Between a robot's forearm and the reducer that rolls it sits this ring, which carries 2,260 N m of bending and 584 N m of torque at peak. From the reducer's output face, which has a 60 mm pilot 4 mm high with an O-ring in the face round it, a 6 mm dowel 42 mm to the left of the axis (looking ahead) and twelve M8 threads on an 84 mm circle, the first 15° from the dowel, the forearm's face lies 32 mm ahead; it is 170 mm across, with a 114 mm bore for centring, an O-ring of 109 mm bore and 2 mm cord in that bore, and twelve 9 mm holes on a 148 mm circle, at the same angles as the threads. A turning 24 mm tube passes through the middle and needs a 24 × 40 × 7 lip seal, old grease leaves the reducer by a 5 mm hole 42 mm below the axis, with an O-ring in the reducer's face round it, and must reach a plug outside, and 1,500 are needed a year.

The two screw circles, 84 and 148 mm, are too far apart for one set of screws, so the ring bolts to the reducer first and the forearm then bolts to the ring. C45 bar gives strong threads, and nearly every surface is round, so it is turned and then drilled from both faces.

At 2,260 N m the worst screw sees 4 × 2,260/(12 × 0.084) = 9 kN on the inner circle and 5 kN on the outer, which tightened M8 screws hold.

The inner heads are sunk, bearing 22 mm from the reducer, so they disappear below the 36 mm end of the spigot. Outside them the spigot's end stays whole and presses the O-ring.

The middle steps from the 60 mm pilot bore to a 40 mm seal seat, then to 32 mm round the tube. The dowel gets a radial slot, since the pilot already centres the ring. A short way from the grease hole meets a threaded port in the rim.

The model, in build123d:

```python
"""Forearm adapter. The origin is on the axis at the reducer's output face; z points ahead to the forearm, y up and x to the left."""

import math
from collections import namedtuple
from build123d import *

def record(name, needed, **optional):
    return namedtuple(name, [*needed.split(), *optional], defaults=optional.values())


class Fit(float):
    """A diameter that fits, seals or carries a bearing."""


def polar(radius, angle, centre=(0, 0)):
    return centre[0] + radius * math.cos(math.radians(angle)), centre[1] + radius * math.sin(math.radians(angle))


def ring(circle, count, start=None):
    return [polar(circle / 2, (180 / count if start is None else start) + k * 360 / count) for k in range(count)]


def oblong(u0, u1, v0, v1, radius=0):
    return [(u0, v0, radius), (u1, v0, radius), (u1, v1, radius), (u0, v1, radius)]


def centred(width, height, radius=0, at=(0, 0)):
    return oblong(at[0] - width / 2, at[0] + width / 2, at[1] - height / 2, at[1] + height / 2, radius)


def swapped(points):
    return [(v, u, *rest) for u, v, *rest in points[::-1]]


def top(z, x=0, y=0): return Plane((x, y, z), (1, 0, 0), (0, 0, 1))


def bottom(z, x=0, y=0): return Plane((x, y, z), (0, 1, 0), (0, 0, -1))


def front(x, y=0, z=0): return Plane((x, y, z), (0, 1, 0), (1, 0, 0))


def left(y, x=0, z=0): return Plane((x, y, z), (0, 0, 1), (0, 1, 0))


def right(y, x=0, z=0): return Plane((x, y, z), (1, 0, 0), (0, -1, 0))


def flipped(plane): return Plane(plane.origin, plane.x_dir, -plane.z_dir)


def spun(plane, angle): return Plane(plane.location * Rot(0, 0, angle))


Screws = record("Screws", "size length grip points", kind="ISO4762")
Round = record("Round", "outer", inner=(), start=0, groove=None, mouths=(0, 0), nose=None, ramp=None)  # steps (diameter, where it ends); groove (diameter, start, width); funnels at the bore's ends; taper (drop, run) at the far end; taper (step, drop, run) where that step begins
Reducer = record("Reducer", "ratio outside flange body pilot spigot height carrier nose bore seal face_seal dowel case_screws out_screws torque tilt grams")
DRAFT = 1
STOCK = 3
LEAD_IN = 0.5
RUN_OUT = 0.5  # what a reamer leaves at the floor of a blind seat
EDGE_BREAK = 0.5  # on cut edges that a hand meets
PLAY = 0.04
BACKLASH = 0.1
PRESSURE_ANGLE = 20
PITCH = {3: 0.5, 4: 0.7, 5: 0.8, 6: 1, 8: 1.25, 10: 1.5, 12: 1.75, 16: 2}
TAP_DRILL = {3: 2.5, 4: 3.3, 5: 4.2, 6: 5, 8: 6.8, 10: 8.5, 12: 10.2, 16: 14}
CLEARANCE = {3: 3.4, 4: 4.5, 5: 5.5, 6: 6.6, 8: 9, 10: 11, 12: 13.5, 16: 17.5}
CAP_HEAD = {3: (5.5, 2.5), 4: (7, 3), 5: (8.5, 4), 6: (10, 5), 8: (13, 6), 10: (16, 8), 12: (18, 10), 16: (24, 14)}  # ISO 4762: head, key
KEYS = {3: (3, 1.8), 4: (4, 2.5), 5: (5, 3), 6: (6, 3.5), 8: (7, 4)}  # DIN 6885: height, depth in the shaft
J2_ARM_ANGLES = [60 + k * 240 / 9 for k in range(10)]  # the cable way takes the top of the circle
J5_BODY_ANGLES = [90 + side * angle for side in (1, -1) for angle in (7, 21, 35, 55, 69, 83, 97, 111)]
REDUCERS = {
    "J1": Reducer(ratio=35, outside=344, flange=52, body=332, pilot=280, spigot=8, height=62, carrier=250, nose=130, bore=62, seal=(284, 3), face_seal=(140, 3), dowel=(10, 100, 0),
                  case_screws=Screws(12, 55, 37, ring(310, 12, 0)), out_screws=Screws(16, 65, 42, ring(200, 8)),
                  torque=(2548, 6370), tilt=8820, grams=(17000, 23000, 2400)),  # N m rated and to start or stop; N m on the main bearings in service; case, carrier, input
    "J2": Reducer(ratio=129, outside=320, flange=22, body=268, pilot=272, spigot=10, height=86, carrier=236, nose=110, bore=0, seal=(274, 2), face_seal=(160, 3), dowel=(10, 98, 0),
                  case_screws=Screws(12, 50, 22, ring(296, 16)), out_screws=Screws(16, 55, 30, [polar(98, a) for a in J2_ARM_ANGLES]), torque=(3136, 7840), tilt=7056, grams=(15000, 29000, 800)),
    "J3": Reducer(ratio=37, outside=250, flange=44, body=208, pilot=200, spigot=12, height=50, carrier=176, nose=84, bore=48, seal=(204, 2), face_seal=(90, 2), dowel=(8, 58, 0),
                  case_screws=Screws(10, 50, 32, ring(228, 12)), out_screws=Screws(10, 35, 20, ring(116, 12)), torque=(1176, 2940), tilt=2450, grams=(8300, 10000, 1200)),
    "J4": Reducer(ratio=37, outside=184, flange=72, body=146, pilot=146, spigot=5, height=78, carrier=132, nose=60, bore=42, seal=(148, 1.5), face_seal=(64, 2), dowel=(6, 42, 0),
                  case_screws=Screws(8, 70, 56, ring(164, 12)), out_screws=Screws(8, 35, 22, ring(84, 12)), torque=(265, 662), tilt=2450, grams=(6200, 4500, 1200)),
    "J5": Reducer(ratio=48, outside=167, flange=10, body=145, pilot=130, spigot=2, height=46, carrier=116, nose=62, bore=0, seal=(136, 2), face_seal=(70, 2), dowel=(6, 0, -48),
                  case_screws=Screws(5, 25, 15, ring(157, 12)), out_screws=Screws(6, 35, 25, [polar(48, a) for a in J5_BODY_ANGLES]), torque=(245, 612), tilt=784, grams=(2300, 3700, 200)),
    "J6": Reducer(ratio=65, outside=144, flange=16, body=120, pilot=106, spigot=3, height=50, carrier=100, nose=40, bore=0, seal=(110, 2), face_seal=(60, 2), dowel=(5, 26, 0),
                  case_screws=Screws(5, 25, 16, ring(132, 12)), out_screws=Screws(8, 20, 7, ring(80, 6, 15)), torque=(167, 412), tilt=882, grams=(1700, 3000, 80)),
}
NOSE, DOWEL_LENGTH, DOWEL_SLOT = 4, 14, (2, 0.02)  # a carrier's pilot and pin; the pin's slot is so much longer and wider than it
J3_WAY_ANGLE = -62
GREASE_WAYS = {"J1": (8, [polar(59, 270)]), "J2": (10, [polar(72, 140), polar(72, 220)]), "J3": (6, [polar(80, J3_WAY_ANGLE)]), "J4": (5, [polar(42, 270)]), "J5": (10, ring(44, 3))}
J4_FACE = 182
ADAPTER_X = J4_FACE + REDUCERS["J4"].height
TUBE_ROOT = 292
TUBE_PILOT = 114
TUBE_SCREWS = Screws(8, 40, 26, ring(148, 12))
ADAPTER_SEAL = (24, 40, 7)
ADAPTER = Round([(170, TUBE_ROOT - ADAPTER_X), (Fit(TUBE_PILOT - 2 * PLAY), TUBE_ROOT - ADAPTER_X + NOSE)],
                [(Fit(REDUCERS["J4"].nose), NOSE + 1), (Fit(ADAPTER_SEAL[1]), NOSE + 1 + ADAPTER_SEAL[2]), (32, TUBE_ROOT - ADAPTER_X + NOSE)])
J4_OUTLET_AT = 12
PLUG = Screws(8, 10, 1, [(0, 0)])  # bolt of a grease port, on a copper ring


def grown(corners, by):
    """The outline moved outward all round."""
    out = []
    for a, b, c in zip(corners[-1:] + corners[:-1], corners, corners[1:] + corners[:1]):
        u, v = (Vector(*q[:2]) - Vector(*p[:2]) for p, q in ((a, b), (b, c)))
        u, v = u.normalized(), v.normalized()
        point = Vector(*b[:2]) + Vector(u.Y + v.Y, -u.X - v.X) * (by / (1 + u.dot(v)))
        out.append((point.X, point.Y, b[2] and max(b[2] + math.copysign(1, u.cross(v).Z) * by, 2)))
    return out


def blends(corners):
    """Start, middle and end of the arc at each corner."""
    out = []
    for a, b, c in zip(corners[-1:] + corners[:-1], corners, corners[1:] + corners[:1]):
        corner, radius = Vector(*b[:2]), b[2]
        u, v = (Vector(*a[:2]) - corner).normalized(), (Vector(*c[:2]) - corner).normalized()
        half = math.acos(max(u.dot(v), -1)) / 2
        run = radius / math.tan(half)
        out.append((corner + u * run, corner + (u + v).normalized() * (radius / math.sin(half) - radius), corner + v * run) if radius else (corner,) * 3)
    return out


def sketch(corners, plane=Plane.XY):
    arcs, edges = blends([(*c, 0)[:3] for c in corners]), []
    for (start, middle, end), (following, _, _) in zip(arcs, arcs[1:] + arcs[:1]):
        if (end - start).length > 1e-6:
            edges.append(Edge.make_three_point_arc(start, middle, end))
        if (following - end).length > 1e-6:
            edges.append(Edge.make_line(end, following))
    return Face(Wire(edges)).moved(plane.location)


ACROSS = {"x": front(0), "y": left(0), "z": top(0)}


def across(axis):
    return ACROSS[axis] if isinstance(axis, str) else axis


def drafted(height):
    """How far a cast wall leans in over a height."""
    return abs(height) * math.tan(math.radians(DRAFT))


def levels(start, end, parting):
    """Heights of a drafted body's sections, and how far each lies inside the outline at the parting."""
    if parting is None:
        return [(start, 0), (end, 0)]
    widest = min(max(parting, start), end)
    return [(h, drafted(h - widest)) for h in sorted({start, widest, end})]


def slab(axis, corners, start, end, parting=None, edges=(0, 0)):
    """An outline extruded along an axis, with draft from the parting and rounded edges at its two ends."""
    plane, corners = across(axis), swapped(corners) if isinstance(axis, str) and axis == "y" else corners
    with BuildPart() as body:
        if parting is None:
            extrude(sketch(corners, plane.offset(start)), end - start, dir=plane.z_dir)
        else:
            loft([sketch(grown(corners, -lean), plane.offset(h)) for h, lean in levels(start, end, parting)], ruled=True)
        for height, radius in zip((start, end), edges):
            if radius:
                fillet([e for e in body.edges() if abs(plane.to_local_coords(e @ 0.5).Z - height) < 1e-4], radius)
    return body.part


def spindle(axis, profile, at=(0, 0)):
    """A closed profile (radius, height, blend) revolved about an axis."""
    plane = across(axis)
    centre = plane.from_local_coords(at)
    with BuildPart() as body:
        revolve(sketch(profile, Plane(centre, plane.x_dir, -plane.y_dir)), Axis(centre, plane.z_dir))
    return body.part


def drum(axis, diameter, start, end, at=(0, 0), parting=None, edges=(0, 0)):
    side = [(diameter / 2 - lean, h, {start: edges[0], end: edges[1]}.get(h, 0)) for h, lean in levels(start, end, parting)]
    return spindle(axis, [(0, start), *side, (0, end)], at)


def stepped(steps, start, outside, mouths=(0, 0)):
    """Radius and height along a row of steps, with a lead-in on every edge that stands out."""
    way, points = 1 if outside else -1, []
    for k, (diameter, end) in enumerate(steps):
        r, begin = diameter / 2, steps[k - 1][1] if k else start
        before = (mouths[0] or LEAD_IN) if k == 0 else LEAD_IN * (way * (diameter - steps[k - 1][0]) > 3 * LEAD_IN)
        after = (mouths[1] or LEAD_IN) if k == len(steps) - 1 else LEAD_IN * (way * (diameter - steps[k + 1][0]) > 3 * LEAD_IN)
        points += [(r - way * before, begin), (r, begin + before)] if r and before else [(r, begin)]
        points += [(r, end - after), (r - way * after, end)] if r and after else [(r, end)]
    return points


def turned(piece):
    inner = piece.inner or [(0, piece.outer[-1][1])]
    outside = stepped(piece.outer, piece.start, True)
    if piece.nose:
        (diameter, end), (drop, run) = piece.outer[-1], piece.nose
        outside[-2:] = [(diameter / 2, end - run), (diameter / 2 - drop, end)]
    if piece.ramp:
        step, drop, run = piece.ramp
        r, begin = piece.outer[step][0] / 2, piece.outer[step - 1][1]
        edge = outside.index((r - LEAD_IN, begin))
        outside[edge:edge + 2] = [(r - drop, begin), (r, begin + run)]
    with BuildPart() as body:
        add(spindle("z", outside + stepped(inner, piece.start, False, piece.mouths)[::-1]))
        if piece.groove:
            diameter, start, width = piece.groove
            remove(drum("z", diameter, start, start + width))
    return body.part


def remove(*bodies):
    add(list(bodies), mode=Mode.SUBTRACT)


Seat = record("Seat", "name plane diameter", depth=0, fit=False, inner=0, above=STOCK + 1)  # a round face or bore
Holes = record("Holes", "name plane points diameter depth", thread=0, tapped=0, flat=False, reamed=False, above=0, pitch=0)  # pitch: of a fine thread
Groove = record("Groove", "name plane diameter depth width", cutter=20, outside=False, lines=(), approach=25)  # cut sideways with a disc
Slot = record("Slot", "name plane length width depth", fit=False)
Chamfer = record("Chamfer", "name plane", diameter=0, outlines=())  # breaks the outer edge of a cut face; its outlines may overlap
DRILL_POINT = 140


def tapped(name, plane, screws, through=0):
    pitch = PITCH[screws.size]
    thread = through + 2 * pitch if through else screws.length - screws.grip + 1.5 * pitch
    thread = math.ceil(2 * thread + 0.1) / 2
    return Holes(name, plane, screws.points, TAP_DRILL[screws.size], thread + math.ceil(3 * pitch + 0.1) / 2, screws.size, thread)


def passed(name, plane, screws, sunk=0):
    """Clearance holes from the plane that the heads bear on, spot-faced or counterbored from sunk above it."""
    holes = [Holes(name, plane, screws.points, CLEARANCE[screws.size], screws.grip + 1, above=sunk)]
    return holes + [Holes(f"{name} heads", plane, screws.points, CAP_HEAD[screws.size][0] + 1, 0, flat=True, above=sunk)] * bool(sunk)


def dowel_slot(plane, diameter, at):
    """The pilot centres a carrier. Its pin only keeps it from turning, so it lies in a slot that points at the axis."""
    centre, (longer, wider) = plane.from_local_coords(at), DOWEL_SLOT
    return Slot("dowel slot", Plane(centre, centre - plane.origin, plane.z_dir), diameter + longer, diameter + wider, DOWEL_LENGTH / 2 + 1, True)


def hole_profile(holes):
    r = holes.diameter / 2
    point = 0 if holes.flat else r / math.tan(math.radians(DRILL_POINT / 2))
    mouth = [(r, -holes.tapped), (holes.thread / 2, -holes.tapped), (holes.thread / 2, holes.above)] if holes.thread else [(r, holes.above)]
    step = [(r - RUN_OUT / 2, -holes.depth), (r - RUN_OUT / 2, RUN_OUT - holes.depth), (r, RUN_OUT - holes.depth)]
    return [(0, -holes.depth - point), *(step if holes.flat and holes.reamed else [(r, -holes.depth)]), *mouth, (0, holes.above)]


def chips(cut):
    """The solids that a machined feature takes away."""
    if isinstance(cut, Holes):
        return [spindle(cut.plane, hole_profile(cut), at) for at in cut.points]
    if isinstance(cut, Seat):
        r, inner = cut.diameter / 2, cut.inner / 2
        wall = [(r, -LEAD_IN), (r + LEAD_IN, 0), (inner, 0)] if cut.fit else [(r, cut.above), (inner, cut.above)]
        return [spindle(cut.plane, [(inner, -cut.depth), (r, -cut.depth), *wall])]
    if isinstance(cut, Slot):
        return [slab(cut.plane, centred(cut.length, cut.width, cut.width / 2), -cut.depth, 1)]
    if isinstance(cut, Chamfer):
        r, flank = cut.diameter / 2, ((EDGE_BREAK, -2 * EDGE_BREAK), (-2 * EDGE_BREAK, EDGE_BREAK))
        (_, low), (_, high) = flank
        if r:
            return [spindle(cut.plane, [*[(r + out, height) for out, height in flank], (r + 1, high), (r + 1, low)])]
        first, *others = [slab(cut.plane, grown(outline, 1), low, high) for outline in cut.outlines]
        kept = [Solid.make_loft([sketch(grown(outline, out), cut.plane.offset(height)).outer_wire() for out, height in flank], ruled=True) for outline in cut.outlines]
        return [first + others - kept]
    if isinstance(cut, Groove):
        r, low, high = cut.diameter / 2, -cut.depth - cut.width, -cut.depth
        if cut.lines:
            return [slab(spun(cut.plane, angle), centred(cut.cutter, cut.cutter + run, cut.cutter / 2, (r + cut.cutter / 2, 0)), low, high) for angle, run in cut.lines]
        return [spindle(cut.plane, oblong(*((r, r + cut.cutter) if cut.outside else (0, r)), low, high))]
    face = slab(cut.plane, cut.outline, -cut.depth, cut.above)
    return [face - slab(cut.plane, grown(cut.outline, -cut.width), -cut.depth - 1, cut.above + 1) if cut.width else face]


def machine(cuts):
    for cut in cuts:
        add(chips(cut), mode=Mode.SUBTRACT, clean=False)


def carrier_seat(joint, plane, face, sunk):
    """Face, pilot bore, dowel slot and screw holes for a reducer's carrier."""
    r = REDUCERS[joint]
    seat = flipped(plane.offset(r.height))
    faces = [Seat(f"{joint} carrier face", seat, face), Seat(f"{joint} carrier pilot", seat, r.nose, NOSE + 1, True)] * bool(face)
    return [*faces, dowel_slot(seat, r.dowel[0], (r.dowel[1], -r.dowel[2])), *passed(f"{joint} carrier screws", plane.offset(r.height + r.out_screws.grip), r.out_screws, sunk)]


def grease_ports(plane, wall, points=((0, 0),), plug=PLUG):
    return [Holes("plug faces", plane, points, 2 * plug.size, 0, flat=True, above=STOCK), tapped("ports", plane, plug._replace(points=points), wall)]


def half_gap(module, count, backlash, r):
    """Half the angle between two involute flanks at a radius, in radians."""
    angle = math.radians(PRESSURE_ANGLE)
    base = module * count / 2 * math.cos(angle)
    roll = math.acos(base / max(r, base))
    return (math.pi / 2 + backlash) / count + math.tan(roll) - roll - math.tan(angle) + angle


def tooth_gap(module, count, backlash):
    """The gap between two involute teeth, about the x axis."""
    root, beyond = module * (count / 2 - 1.25), module * (count / 2 + 1.15)
    upper = [Vector(polar(r, math.degrees(half_gap(module, count, backlash, r)))) for r in (root + (beyond - root) * k / 6 for k in range(7))]
    lower = [Vector(p.X, -p.Y) for p in upper]
    peak = Vector(beyond + module, 0)
    return Face(Wire([Edge.make_spline(lower), Edge.make_line(lower[-1], peak), Edge.make_line(peak, upper[-1]),
                      Edge.make_spline(upper[::-1]), Edge.make_three_point_arc(upper[0], (root, 0), lower[0])]))


def broach_outline(spline):
    """The section of the broach for an inside spline, one of its teeth centred on the x axis."""
    module, count = spline.module, spline.count
    flank = [(r, 180 / count - math.degrees(half_gap(module, count, 0, r))) for r in (module * (count / 2 + height) for height in (-1.1, -0.4, 0.4, 1.15))]
    tooth = [(r, -angle) for r, angle in flank] + flank[::-1]
    return [polar(r, angle + k * 360 / count) for k in range(count) for r, angle in tooth]


def hob(teeth, backlash=BACKLASH):
    """Spur teeth, one of them centred on the x axis."""
    gap = Solid.extrude(tooth_gap(teeth.module, teeth.count, backlash / teeth.module).moved(Pos(0, 0, teeth.start)), (0, 0, teeth.end - teeth.start))
    with PolarLocations(0, teeth.count, 180 / teeth.count):
        add(gap, mode=Mode.SUBTRACT, clean=False)


def keyway_reach(bore, width):
    height, depth = KEYS[width]
    return bore / 2 + height - depth + 0.3


def keyway(bore, width, start, end):
    return slab("z", oblong(0, keyway_reach(bore, width), -width / 2, width / 2), start, end)


J4_OUTLET, (J4_WAY, J4_WAY_AT) = right(2 - ADAPTER.outer[0][0] / 2, 0, J4_OUTLET_AT), GREASE_WAYS["J4"]  # under the forearm
ADAPTER_CUTS = [*carrier_seat("J4", top(-REDUCERS["J4"].height), 0, 15), tapped("forearm screws", top(ADAPTER.outer[0][1]), TUBE_SCREWS),
                Holes("grease way", bottom(0), swapped(J4_WAY_AT), J4_WAY, J4_OUTLET_AT + 1), *grease_ports(J4_OUTLET, 0),
                Holes("grease outlet", J4_OUTLET, [(0, 0)], J4_WAY + 1, J4_WAY_AT[0][1] - J4_OUTLET.origin.Y + 3)]
piece = ADAPTER
cuts = ADAPTER_CUTS
teeth = None
key = None
spline = None

with BuildPart() as part:
    add(turned(piece))
    if key:
        remove(keyway(*key, piece.start, piece.outer[-1][1]))
    if spline:
        remove(slab("z", broach_outline(spline), spline.start, spline.end))
    machine(cuts)
    if teeth:
        hob(teeth)

result = part.part
```
